Cables rise through the centre of a robot's base joint, and gear oil surrounds them there. This part is the wall between the two. It belongs to the turning frame and hangs down into the fixed foot.

Heights count from the lower face of a 130 × 160 × 12 mm lip seal in the foot. Its lip touches 10 to 11 mm up, and the seal is pushed on from below, last of all. The frame has a 130 mm bore from 229 to 255 mm, then a 148 mm recess from 257 mm up to its deck at 263 mm. A bracket screwed to the deck covers part of that recess. In between, the passage is 138 mm wide.

Keep 110 mm clear for the cables. Up to 10 mm may stand out below the seal. The frame swings ±170° at 110°/s. We build 1,500 a year.

Oil can escape at two places: past the moving lip below and past the fixed joint above.

The part is turned from C45 tube, which can be hardened where the lip runs. The track is 129.9 mm across, hardened and ground. A 20° cone, 3 mm deep, leads the lip on. The tube starts 4 mm below the seal, so the cone ends about 4 mm up, well short of the lip.

The upper seat is 130.08 mm, a press of 0.08 mm in the frame's bore. The track is smaller than that bore, so it passes through without scraping. A groove 2.8 mm wide and 1.5 mm deep in the seat takes a 2 mm O-ring, since a press fit alone may weep.

A 145 mm collar stops on the recess floor. It ends 0.5 mm below the deck, so the bracket lies flat and still keeps the sleeve down. The 118 mm bore leaves a wall of 6 mm.

CAD program (OpenSCAD, mm):

```openscad
// Cable sleeve. z points up, and the lower face of the lip seal is at z = 152 (FOOT_DECK).

$fn = 360;

EDGE = 0.5;  // lead-in chamfer
PRESS = 0.04;  // interference of a press fit, on the shaft

LEAD_ANGLE = 20;  // DIN 3760

THIN_GROOVE = 2.8;
THIN_DEPTH = 1.5;

FOOT_DECK = 152;
SLEEVE_D = 130;
DECK = 415;

BOTTOM = FOOT_DECK - 4;
TOP = DECK - 0.5;
PRESS_Z = 378;  // start of the press fit
COLLAR_Z = DECK - 6;  // underside of the collar

BORE_R = 118 / 2;
BODY_R = (SLEEVE_D - 0.1) / 2;
PRESS_R = SLEEVE_D / 2 + PRESS;
COLLAR_R = (SLEEVE_D + 15) / 2;

LEAD_DEPTH = 3;
LEAD_LENGTH = LEAD_DEPTH / tan(LEAD_ANGLE);

// Section of the sleeve, as corners (r, z).
module sleeve_profile() {
    polygon([
        // outside, upwards
        [BODY_R - LEAD_DEPTH, BOTTOM],
        [BODY_R, BOTTOM + LEAD_LENGTH],
        [BODY_R, PRESS_Z],
        [PRESS_R, PRESS_Z],
        [PRESS_R, COLLAR_Z],
        [COLLAR_R - EDGE, COLLAR_Z],
        [COLLAR_R, COLLAR_Z + EDGE],
        [COLLAR_R, TOP - EDGE],
        [COLLAR_R - EDGE, TOP],
        // bore, downwards
        [BORE_R + EDGE, TOP],
        [BORE_R, TOP - EDGE],
        [BORE_R, BOTTOM + EDGE],
        [BORE_R + EDGE, BOTTOM]
    ]);
}

// For a thin O-ring on a spigot.
module ring_groove(seat, z) {
    translate([seat / 2 - THIN_DEPTH, z - THIN_GROOVE / 2])
        square([THIN_DEPTH + 0.1, THIN_GROOVE]);
}

module cable_sleeve() {
    rotate_extrude()
        difference() {
            sleeve_profile();
            ring_groove(SLEEVE_D, DECK - 14);
        }
}

cable_sleeve();
```
